This beam goes down lengthwise between two 51 mm heating pipes, is turned square beneath them and lifts both, at 425 or 440 mm centres, with up to 1,226 N on each and 25 % more before the hoist cuts out. From its middle, two straps pull up at 91.5 mm to each side through pairs of 4 mm lugs 28 mm apart, a steadying linkage is held by another pair 18.1 mm apart at the centre, and a 25 mm square foot is screwed to its side 127 mm out with two M6 screws 20 mm apart. The pipes' undersides are 112 mm above a wet floor, the beam's underside stops at 54 mm, and 30 beams are needed a year.

The beam is one flat profile, laser-cut from 10 mm S355, thin enough to pass between the pipes with ease.

It is 550 long. The tips rise 23 above the seat and start 253 from the middle, 7.5 beyond the outer pipe edge at 440 centres. With the underside at 54 they reach 103, which leaves 9 under the pipes.

Between the straps the moment is 1,226 × 128.5 mm = 158 N m. The plain section is 26 deep, so it sees 140 MPa, or 175 at cut-out.

Where the straps pull, the beam rises to 45 deep, which also gives height for the foot's two threads. Steps 3 high set the lugs' spacing for welding. The beam is powder coated after welding.

The model, in FreeCAD:

```python
"""Hook beam. Drawn flat at its stowed height: x runs along the beam from its middle, y is the height above the floor, with the underside at 970, and z is the thickness. It passes between the pipes lengthwise and takes both when turned."""

import math
import FreeCAD as App
import Part
from FreeCAD import Vector

HOLLOW_L = 92
DRUM_HUB_L = 29
CHEEK_T = 3
DRUM_GAP = 27
STRAP_Y = HOLLOW_L / 2 + DRUM_HUB_L + CHEEK_T + DRUM_GAP / 2
LINK_T = 4
SHIM_T = 1
LINK_PLAY = 0.5
SHORT_PIN_L = LINK_T + 2 * SHIM_T + LINK_PLAY
LONG_PIN_L = SHORT_PIN_L + 2 * (LINK_T + SHIM_T + LINK_PLAY)
BEAM_T, BEAM_L, BEAM_Z, BEAM_TOP, TIP_TOP, TIP_W = 10, 550, 970, 996, 1019, 22
HORN_Y, HORN_TOP = (66, 128), 1015
LUG_T = 4
LUG_PLAY = 0.4
LUG_FLOAT, LUG_STEP = 0.6, 3  # steps on the beam space the lugs, a little wider than the sleeve between them
BAR_L = 27.4
PIVOT_GAP, BAR_GAP = LONG_PIN_L + LUG_FLOAT, BAR_L + LUG_FLOAT
FOOT_Y = -127
FOOT_SCREW_Z = (982, 1002)


def outline(*points):
    """A closed outline through (x, y), or (x, y, radius) at a rounded corner."""
    corners = [Vector(p[0], p[1], 0) for p in points]
    edges, ends = [], []
    for i, p in enumerate(points):
        corner = corners[i]
        if len(p) == 2:
            ends.append((corner, corner, None))
            continue
        r = p[2]
        before = (corners[i - 1] - corner).normalize()
        after = (corners[(i + 1) % len(corners)] - corner).normalize()
        half_angle = before.getAngle(after) / 2
        setback = r / math.tan(half_angle)
        middle = corner + (before + after).normalize() * (r / math.sin(half_angle) - r)
        ends.append((corner + before * setback, corner + after * setback, middle))
    for i, (start, stop, middle) in enumerate(ends):
        if middle is not None:
            edges.append(Part.Arc(start, middle, stop).toShape())
        edges.append(Part.LineSegment(stop, ends[(i + 1) % len(ends)][0]).toShape())
    return Part.Face(Part.Wire(edges))


end, lugs, tongue = BEAM_L / 2, PIVOT_GAP / 2 + LUG_T + LUG_PLAY / 4, (BAR_GAP - LUG_PLAY / 2) / 2
half = [(end - 18, BEAM_Z, 8), (end, BEAM_Z + 18, 8), (end, TIP_TOP, 2), (end - 7, TIP_TOP, 2), (end - TIP_W, BEAM_TOP, 8), (HORN_Y[1] + 14, BEAM_TOP + 5, 10), (HORN_Y[1], HORN_TOP, 8),
        (STRAP_Y + tongue, HORN_TOP), (STRAP_Y + tongue, HORN_TOP + LUG_STEP, 1), (STRAP_Y - tongue, HORN_TOP + LUG_STEP, 1), (STRAP_Y - tongue, HORN_TOP),
        (HORN_Y[0], HORN_TOP, 4), (HORN_Y[0], BEAM_TOP, 12), (lugs + 20, BEAM_TOP, 20), (lugs + 6, BEAM_TOP + LUG_STEP, 5), (lugs, BEAM_TOP + LUG_STEP, 1), (lugs, BEAM_TOP)]
shape = outline(*half, *[(-q[0], *q[1:]) for q in half[::-1]])
result = shape.extrude(Vector(0, 0, BEAM_T))
for z in FOOT_SCREW_Z:
    result = result.cut(Part.makeCylinder(3, BEAM_T + 2, Vector(FOOT_Y, z, -1)))

Part.show(result)
```
